This bracket hangs one shoulder drive under the base of a delta robot. Sizes are from the drive's level axis.

- **Base:** its underside is 110 mm above. In one line it has holes for M8 screws at 20 and 56 mm each side, for 6 mm dowels at 38 mm each side, and a 16 mm hole in the middle. Three leads (7, 5 and 4 mm) come down that hole and must get to the motor's side.
- **Reducer:** pilot 90 mm; a 7 mm flange of 118 mm on the motor's side, with eight M5 holes on a 109 mm circle.
- **Cover:** powder-coated sheet, 140 mm wide inside, reaching 82 mm down, both lower corners cut by 40 mm at 45°. M4 screws enter each side 12 mm above and 28 mm below the axis.

Peak torque is 150 N m, with 375 N on the axis. 120 a year.

A flat plate does the whole job, so the bracket is milled from 20 mm 6061-T6 in two set-ups, and its edges are drilled in a jig. A welded angle would need machining afterwards to bring bore and top face true.

The 90 mm bore centres the reducer, and eight M5 threads take its flange. The top edge has four M8 threads and two pressed dowels. Torque and side force make 150 + 375 x 0.11 = 191 N m there, which pulls the outer screw on one side with about 1.5 kN. Twenty millimetres leaves 6 mm of metal each side of an M8.

The leads go down a 16 mm hole into a pocket that opens toward the motor, so none crosses the cover.

The outline follows the cover, bevels included, but 0.15 mm smaller at the sides and foot to leave room for the powder coat.

The model, in FreeCAD:

```python
"""Shoulder bracket, from the drive's axis: y runs down, z toward the motor."""

import math
import FreeCAD as App
import Part
from FreeCAD import Vector

X, Y, Z = Vector(1, 0, 0), Vector(0, 1, 0), Vector(0, 0, 1)
PITCH = {3: 0.5, 4: 0.7, 5: 0.8, 6: 1, 8: 1.25, 10: 1.5, 12: 1.75, 16: 2}  # ISO 261 coarse
PIN_PRESS = 0.02


def around(count, circle, start=0.0, z=0.0):
    """Points on a bolt circle."""
    turns = [math.radians(start + 360 * k / count) for k in range(count)]
    return [(circle / 2 * math.cos(a), circle / 2 * math.sin(a), z) for a in turns]


SHOULDER_Z = 1950
BASE_Z = 2060
CABLE_WAY, CABLE_WAY_L, CABLE_POCKET, CABLE_POCKET_Y = 16, 40, (20, 19, 18.5), -67  # from the base through each bracket into its cover
REDUCER_PILOT = 90
REDUCER_HOLES = around(8, 109, 22.5)
BRACKET_W, BRACKET_T, BRACKET_UP, BRACKET_DOWN = 140, 20, BASE_Z - SHOULDER_Z, 82
BRACKET_BEVEL = 40  # off both lower corners of bracket and cover: the shaft from the robot's middle to its tool clears them at a lean of 45 degrees
BRACKET_SCREWS, BRACKET_DOWELS = (-56, -20, 20, 56), (-38, 38)
COVER_T = 2
COVER_PLAY = 0.15  # off the bracket's edges, for the cover's powder coat; the screws draw the cover's free sides in
COVER_SCREWS = (-12, 28)  # down each edge of the bracket


def holes(shape, mouths, way, d, depth):
    """Round holes that start at the mouths and go along way."""
    return shape.cut([Part.makeCylinder(d / 2, depth, Vector(*mouth), way) for mouth in mouths])


def tapped(shape, mouths, way, d, depth):
    """Blind threads, with their core holes three pitches deeper."""
    shape = holes(shape, mouths, way, d, depth)
    return holes(shape, mouths, way, round(d - PITCH[d], 1), depth + 3 * PITCH[d])


def upright(shape):
    """The straight edges along z."""
    return [e for e in shape.Edges if e.BoundBox.ZLength > 1 and e.BoundBox.XLength < 0.01 and e.BoundBox.YLength < 0.01]


def at_z(points, z):
    return [(p[0], p[1], z) for p in points]


w, down = BRACKET_W / 2 - COVER_PLAY, BRACKET_DOWN - COVER_PLAY
half = [(w, -BRACKET_UP), (w, down - BRACKET_BEVEL), (w - BRACKET_BEVEL, down)]
corners = [Vector(x, y, 0) for x, y in half + [(-x, y) for x, y in half[::-1]]]
bracket = Part.Face(Part.makePolygon(corners + corners[:1])).extrude(Z * BRACKET_T)
bracket = bracket.makeFillet(2 * COVER_T, [e for e in upright(bracket) if e.CenterOfMass.y > 0])

bracket = holes(bracket, [(0, 0, 0)], Z, REDUCER_PILOT, BRACKET_T)
rim = [
    e for e in bracket.Edges
    if isinstance(e.Curve, Part.Circle)
    and abs(e.Curve.Radius - REDUCER_PILOT / 2) < 0.01
    and abs(e.CenterOfMass.z - BRACKET_T) < 0.01
]
bracket = bracket.makeChamfer(0.5, rim)
bracket = tapped(bracket, at_z(REDUCER_HOLES, BRACKET_T), -Z, 5, 11)
for side in (-1, 1):
    bracket = tapped(bracket, [(side * w, y, BRACKET_T / 2) for y in COVER_SCREWS], X * -side, 4, 10)
bracket = tapped(bracket, [(x, -BRACKET_UP, BRACKET_T / 2) for x in BRACKET_SCREWS], Y, 8, 17)
bracket = holes(bracket, [(x, -BRACKET_UP, BRACKET_T / 2) for x in BRACKET_DOWELS], Y, 6 - PIN_PRESS, 12)
bracket = holes(bracket, [(0, -BRACKET_UP, BRACKET_T / 2)], Y, CABLE_WAY, CABLE_WAY_L)

length, width, depth = CABLE_POCKET
pocket = Part.makeBox(length, width, depth, Vector(-length / 2, CABLE_POCKET_Y - width / 2, BRACKET_T - depth))
pocket = pocket.makeFillet(5.5, upright(pocket))
bracket = bracket.cut(pocket)

result = bracket
Part.show(result)
```
